Two fingers must be able to lock the volume slider of a laboratory dispenser. Design the knob that does it.

Its bearing face is the datum. It seats on a flat round boss, 11 mm across, on the PP pointer. An M4 bolt of 0.7 mm pitch comes through the boss and ends 6.6 mm beyond the datum when tight. A bought brass insert gives the thread: 5 mm outside, 6 mm long, set in hot, and flush with the datum. The bolt cannot turn.

The slider needs well over 35 N of clamping to hold its teeth together, and we plan on 0.14 N m from the fingers. One and a half turns back must free the slider, with the knob still safely on its thread. The scale begins 12 mm to the side of the bolt and must stay visible.

Hands may be wet or gloved. Splashes of reagent and steam at 121 °C are normal. Volume: 20,000 a year.

The knob rubs on the boss at a mean radius of about 4 mm, further out than a plain M4 nut would. With friction of 0.2 in the thread and 0.3 between PP and PP, the pitch, the thread and the face take 0.11, 0.41 and 0.3 × 4 = 1.2 N mm for each newton of clamping. So 0.14 N m clamps with about 140/1.72 = 81 N, a little over twice what the teeth need. The knob only has to let two fingers reach that torque. At 12 mm in diameter, each finger pushes with 140/12 = 12 N, and the scale stays in view.

PP is moulded round a plain core and parted at the foot. It resists the reagents and softens locally to take the hot insert, whose brass thread stands repeated tightening better than PP would. A bore of 5 mm, no narrower than the insert, would leave the knurls no PP to sink into, and the knob could spin on the insert. So the bore is 4.6 mm wide along the insert's 6 mm, and the knurls sink in by 0.2 mm all round.

The knob is 11 mm tall and tapers outward. Eight scoops give wet fingers a hold. They start 1.5 mm above the foot, which leaves a full ring to bear on the boss, and at least 2.2 mm of wall remains round the insert.

Beyond the insert the hole continues to 8.1 mm, so the bolt's end has 1.5 mm of room and never bottoms before the knob clamps. Backed off by 1.05 mm, the bolt still fills 5.5 mm of thread. A shallow dimple marks the closed end.

CAD program (OpenSCAD, mm):

```openscad
// Knob.

$fn = 96;

SLEEVE_R = 24.2;
SLIDER_X = 14.8;
BOLT_D = 4;
BOLT_L = 16;
BOLT_HEAD = 2.8;
INSERT_D = 5;
INSERT_L = 6;
INSERT_BITE = 0.4;  // PP that the hot insert's knurls sink into, on the diameter
POINTER_T = 2.5;
KNOB_R = 6;
KNOB_L = 11;
KNOB_X = SLEEVE_R + POINTER_T + 0.3;

TAPER = 1.2;
ROUND_R = 1.2;

// Grip scoops, whose floors run from the (r, z) point low through high.
module flutes(count, radius, low, high) {
    lean = atan2(high[0] - low[0], high[1] - low[1]);
    for (i = [0 : count - 1])
        rotate([0, 0, i * 360 / count])
            translate([low[0], 0, low[1]])
                rotate([0, lean, 0])
                    translate([radius, 0, 0])
                        cylinder(r = radius, h = norm(high - low) + 1);
}

tip = SLIDER_X + BOLT_HEAD + BOLT_L - KNOB_X + 1.5;

// The rounded top edge, tangent to the tapered side and the top.
side_angle = atan2(TAPER, KNOB_L);
round_z = KNOB_L - ROUND_R;
round_x = KNOB_R - TAPER * round_z / KNOB_L - ROUND_R / cos(side_angle);
round_steps = 24;

module profile() {
    polygon([
        [(INSERT_D - INSERT_BITE) / 2, 0],
        [KNOB_R, 0],
        for (i = [0 : round_steps])
            let (a = side_angle + (90 - side_angle) * i / round_steps)
                [round_x + ROUND_R * cos(a), round_z + ROUND_R * sin(a)],
        [1.3, KNOB_L],
        [1, KNOB_L - 0.5],
        [0, KNOB_L - 0.5],
        [0, tip],
        [BOLT_D / 2 + 0.1, tip],
        [BOLT_D / 2 + 0.2, INSERT_L],
        [(INSERT_D - INSERT_BITE) / 2, INSERT_L]
    ]);
}

difference() {
    rotate_extrude() profile();
    flutes(8, 1.2, [KNOB_R - 0.5, 1.5], [KNOB_R - 2, KNOB_L]);
}
```
